A 9 g servo, shaft down, closes a small gripper through this gear.

Datum: servo axis, z up.
- Servo horn: double arm, 16 mm long, hub 7.2 mm, tips 3.2 mm wide, 1.5 mm thick, its lower face at z = 12.5, lying along y. An M2 × 12 screw comes up the axis into the servo's shaft.
- Drives a 32-tooth sector, module 1, 20° pressure angle, root radius 14.9 mm, tip radius 17 mm, between z = 6.3 and 11.3. Its axis is 20.5 mm away, 18.7° from x towards y; a tooth gap faces this gear.
- Ratio 4:1.
- Gripper body overhead at z = 15, a plate below at z = 3.5. A 4.6 mm hole through the plate, on the axis, clears the screw's 4 mm head and lets the driver in.
- Torque: 0.05 N m steady, 0.15 N m at stall.
- 20 a year.

A ratio of 4:1 fixes eight teeth. So few would be undercut at the root; a profile shift of 0.5 mostly cures that and fits the 20.5 mm centre distance. The tips are shortened to 0.7 module, which leaves 0.4 mm over the sector's root where full tips would leave 0.1.

The teeth run from z = 5.1 to 11.7, past the sector at both faces. Above them a 20.4 mm disc takes the horn in a fitted pocket 2 mm deep. Its arms carry the torque, so the central screw only holds the gear on. The disc stops 0.5 mm under the body.

It is printed solid in PLA on the disc, teeth upright, so the teeth bend within the layers. One tooth loaded at its tip sees about 12 MPa in steady work and 37 MPa at stall. That is the tightest figure here, so stalls must be short.

The model, in build123d:

```python
"""Pinion."""

import math
from build123d import *

LEAD_IN = 0.4
PUSH_FIT = 0.2
HORN_CAP = 1.2  # over the spline's end
MICRO_L = 22.8
MICRO_AX = 6.1
MICRO_UP = 6.8
MICRO_EAR_T = 2.5
MICRO_COLLAR_H = 4
MICRO_SPLINE_H = 3
MICRO_MID = MICRO_AX - MICRO_L / 2
MICRO_TOP = MICRO_UP + MICRO_COLLAR_H + MICRO_SPLINE_H
MICRO_REACH = 8
MICRO_TIP = 3.2
MICRO_HUB = 7.2
BODY_LOW = 15
BODY_TOP = 25
MODULE, FINGER_TEETH, BACKLASH = 1.25, 19, 0.15  # the wheels that time the fingers
DRIVE_MODULE, SECTOR_TEETH, PINION_TEETH, SHIFT = 1, 32, 8, 0.5  # the pinion's profile shift is in modules
PINION_HIGH = 0.7
PINION_DISC_D, PINION_Z = 20.4, 5.1
FINGER_Y = MODULE * FINGER_TEETH / 2
PINION_Y = -MICRO_MID
MESH = DRIVE_MODULE * ((SECTOR_TEETH + PINION_TEETH) / 2 + SHIFT)
MESH_ANGLE = math.degrees(math.asin((FINGER_Y - PINION_Y) / MESH))
FINGER_Z = 6.3
FINGER_T = 5
MICRO_Z = BODY_TOP + MICRO_EAR_T
MICRO_HORN_Z = MICRO_Z - MICRO_TOP - HORN_CAP
PINION_GAP = 0.5
LOW = (Align.CENTER, Align.CENTER, Align.MIN)


def level(z):
    return Plane.XY.offset(z)


def ease(builder, axis, end):
    """Chamfers the mouth of the widest opening in the flat face of that rank along the axis."""
    faces = builder.faces().filter_by(GeomType.PLANE).filter_by(axis).group_by(axis)[end]
    chamfer(max((wire for face in faces for wire in face.inner_wires()), key=lambda wire: wire.length).edges(), LEAD_IN)


def horn_shape(reach, hub, tip, grow=0):
    with BuildSketch() as horn:
        Circle(hub / 2 + grow)
        end, root, half = reach - tip / 2, 0.4 * hub + grow, tip / 2 + grow
        Polygon((-end, -half), (0, -root), (end, -half), (end, half), (0, root), (-end, half), align=None)
        with Locations((-end, 0), (end, 0)):
            Circle(half)
    return horn.sketch


def gear_shape(module, teeth, angles, high=1, low=1.25, shift=0):
    """A wheel with involute teeth of 20 degrees at these angles; a sector, if they don't go all round."""
    pitch, pressure, step = module * teeth / 2, math.radians(20), 360 / teeth
    base, root, tip = pitch * math.cos(pressure), pitch - (low - shift) * module, pitch + (high + shift) * module
    involute = lambda a: math.tan(a) - a
    thick = module * (math.pi / 2 + 2 * shift * math.tan(pressure)) - BACKLASH
    half = lambda r: thick / (2 * pitch) + involute(pressure) - involute(math.acos(min(base / r, 1)))
    flank = [(r * math.cos(half(r)), r * math.sin(half(r))) for r in [root - 0.5] + [base + (tip - base) * k / 4 for k in range(5)]]
    other = [(x, -y) for x, y in flank]
    with BuildSketch() as tooth:
        with BuildLine():
            Polyline(flank[1], flank[0], other[0], other[1])
            Spline(*other[1:])
            ThreePointArc(other[-1], (tip, 0), flank[-1])
            Spline(*flank[:0:-1])
        make_face()
    with BuildSketch() as wheel:
        if len(angles) == teeth:
            Circle(root)
        else:
            with BuildLine():
                arc = CenterArc((0, 0), root, angles[0] - step / 2, len(angles) * step)
                Polyline(arc @ 1, (0, 0), arc @ 0)
            make_face()
        add([Rot(0, 0, angle) * tooth.sketch for angle in angles])
    return wheel.sketch


disc, teeth = FINGER_Z + FINGER_T + 0.4, [MESH_ANGLE + k * 360 / PINION_TEETH for k in range(PINION_TEETH)]
with BuildPart() as pinion:
    extrude(level(PINION_Z) * gear_shape(DRIVE_MODULE, PINION_TEETH, teeth, high=PINION_HIGH, shift=SHIFT), amount=disc - PINION_Z, dir=(0, 0, 1))
    with Locations((0, 0, disc)):
        Cylinder(PINION_DISC_D / 2, BODY_LOW - PINION_GAP - disc, align=LOW)
    extrude(level(MICRO_HORN_Z) * Rot(0, 0, 90) * horn_shape(MICRO_REACH, MICRO_HUB, MICRO_TIP, PUSH_FIT / 2), amount=BODY_LOW, dir=(0, 0, 1), mode=Mode.SUBTRACT)
    ease(pinion, Axis.Z, -1)
    Hole(1.2, BODY_LOW)

result = pinion.part
```
